Shaft of a 3,600 rpm motor. Datum: the shoulder behind the output end, x = 0, positive toward the fan.
- Coupling: 19 j6, x = -40 to 0; key 6 x 6 x 30 mm with 0.3 mm chamfers; M6 thread in the end.
- Front bearing: bore 20 mm, x = 14 to 28. It locates the shaft both ways.
- Rear bearing: bore 17 mm, x = 170 to 184, pushed forward with 90 N.
- Seal lips: on 20 mm at x = 4.5 to 11.5, on 17 mm at x = 188 to 195.
- Rotor core: steel, bore 24.00 mm, x = 56 to 146.
- Fan: x = 199 to 219, on 15 mm with a knurl, and a flat 6.5 mm from the axis.
- Cowl's end wall: x = 235.
- Loads: 500 N radial at x = -20; 13 N m at stall, either way.
- 20,000 a year.

Steps of falling diameter let every piece slide on from its own end and stop at a shoulder. From a 26 mm collar the shaft falls to 20 and 19 in front, and to 24, 22.6, 17 and 15 behind. The collar stops both the front bearing and the rotor core.

C45 is enough. The worst notch is the front circlip's groove, 19 mm across and close against the bearing: 500 N x 34 mm / 673 mm³ = 25 MPa, about 75 with a notch factor of three. At stall the key's flank, inside its chamfer, carries 1,700 N on 65 mm², or 26 MPa.

The shaft is turned, milled, induction hardened under the seals, then ground between centres, with output end, journals and core seat in one holding so that they run true. The core seat is 24.04 mm, a shrink fit that carries the torque without a key. The journals are 0.01 mm over the bearings' bores, and the seal lips run on the same ground surfaces. Plain C45 is too soft for the lips: it has under 25 HRC, and they ask for 45. So both tracks, x = 3 to 12 and x = 187 to 196, are hardened to at least 45 HRC, 0.5 mm deep or more once ground. The front one runs out at the circlip's groove and can leave some tension there; the groove's 75 MPa is low enough to allow for it.

The keyway is 3.5 mm deep and 5.98 wide, so the key sits tight. A second groove holds the fan. The model shows the fan's seat smooth; it must be knurled, to 15 mm over the crests.

The model, in build123d:

```python
"""Shaft, built about z: the brief's x runs along z here, from the same origin."""

from math import radians, tan
from build123d import *

END_D, END_L, END_TAP = 19, 40, 20
KEY_W = 6
KEY_L = 30
KEYWAY_W = 5.98
KEYWAY_DEEP = 3.5
PITCH = {4: 0.7, 5: 0.8, 6: 1}
HOUSING_FRONT, HOUSING_L = 26, 150
HOUSING_X, HOUSING_REAR = HOUSING_FRONT + HOUSING_L / 2, HOUSING_FRONT + HOUSING_L
BEARING_W = 14
FRONT_JOURNAL = 20
FRONT_BEARING = 14
REAR_JOURNAL = 17
REAR_BEARING = -6
TIGHT = 0.01
CORE_L = 90
CORE_FRONT, CORE_REAR = HOUSING_X - CORE_L / 2, HOUSING_X + CORE_L / 2
ROTOR_BORE = 24
COLLAR_D, CORE_SEAT_D, REAR_SHOULDER_D, FAN_SEAT_D, FAN_FLAT = 26, ROTOR_BORE + 0.04, 22.6, 15, 6.5
FAN_X = 199
FAN_HUB_L = 20
SHAFT_REAR = FAN_X + FAN_HUB_L + 4
GROOVES = [(19, FRONT_BEARING - 1.3, 1.3), (14.3, FAN_X + FAN_HUB_L + 0.1, 1.1)]  # DIN 471 20 and 15: diameter, start, width
UP = (Align.CENTER, Align.CENTER, Align.MIN)


def outline(*corners):
    """A polygon; a third number at a corner is its radius."""
    with BuildSketch() as sketch:
        Polygon(*[corner[:2] for corner in corners], align=None)
        for u, v, *radius in corners:
            if radius:
                fillet(sketch.vertices().sort_by_distance((u, v, 0))[0], *radius)
    return sketch.sketch


def revolved(*corners):
    with BuildPart() as body:
        with BuildSketch(Plane.XZ):
            add(outline(*corners))
        revolve(axis=Axis.Z)
    return body.part


def tapped(d, depth):
    """A blind thread, down from z = 0; the drill goes 1.6 pitches further."""
    core, floor = (d - PITCH[d]) / 2, depth + 1.6 * PITCH[d]
    return revolved((0, 0), (d / 2, 0), (d / 2, -depth), (core, -depth), (core, -floor), (0, -floor - 0.6 * core))


FLIP = Rot(180, 0, 0)
# Seal tracks, z = 3 to 12 and 187 to 196: induction hardened to at least 45 HRC before grinding
FRONT_STEPS = [(END_D, -END_L, 1), (FRONT_JOURNAL + TIGHT, 0, 0.1), (COLLAR_D, FRONT_BEARING + BEARING_W, 0.5)]
REAR_STEPS = [(FAN_SEAT_D, SHAFT_REAR, 1), (REAR_JOURNAL + TIGHT, FAN_X, 0.4), (REAR_SHOULDER_D, HOUSING_REAR + REAR_BEARING, 0.2),
              (CORE_SEAT_D, CORE_REAR + 1, 0.4), (COLLAR_D, CORE_FRONT, 0.2)]


def stepped(steps, way):
    """The contour of those steps, running along z in that way."""
    contour = []
    for d, z, lead in steps:
        contour += [(r, z) for r, _ in contour[-1:]] + [(d / 2 - lead, z), (d / 2, z + way * lead)]
    return contour


with BuildPart() as shaft:
    add(revolved((0, -END_L), *stepped(FRONT_STEPS, 1), *reversed(stepped(REAR_STEPS, -1)), (0, SHAFT_REAR)))
    for d, z, width in GROOVES:
        add(revolved((d / 2, z), (d, z), (d, z + width), (d / 2, z + width)), mode=Mode.SUBTRACT)
    with BuildSketch(Plane.YZ.offset(END_D / 2 - KEYWAY_DEEP)):
        with Locations((0, -END_L / 2)):
            SlotOverall(KEY_L, KEYWAY_W, rotation=90)
    extrude(amount=KEY_W, mode=Mode.SUBTRACT)
    with Locations((FAN_FLAT + 2, 0, FAN_X)):
        Box(4, FAN_SEAT_D, 30, align=UP, mode=Mode.SUBTRACT)
    with Locations(Pos(0, 0, -END_L) * FLIP):  # centre hole DIN 332 DS M6
        add([tapped(6, END_TAP), revolved((0, 0), (4, 0), (0, -4 / tan(radians(30))))], mode=Mode.SUBTRACT)
    with Locations((0, 0, SHAFT_REAR)):
        add(revolved((0, 0), (2, 0), (0, -2 / tan(radians(30)))), mode=Mode.SUBTRACT)

result = shaft.part
```
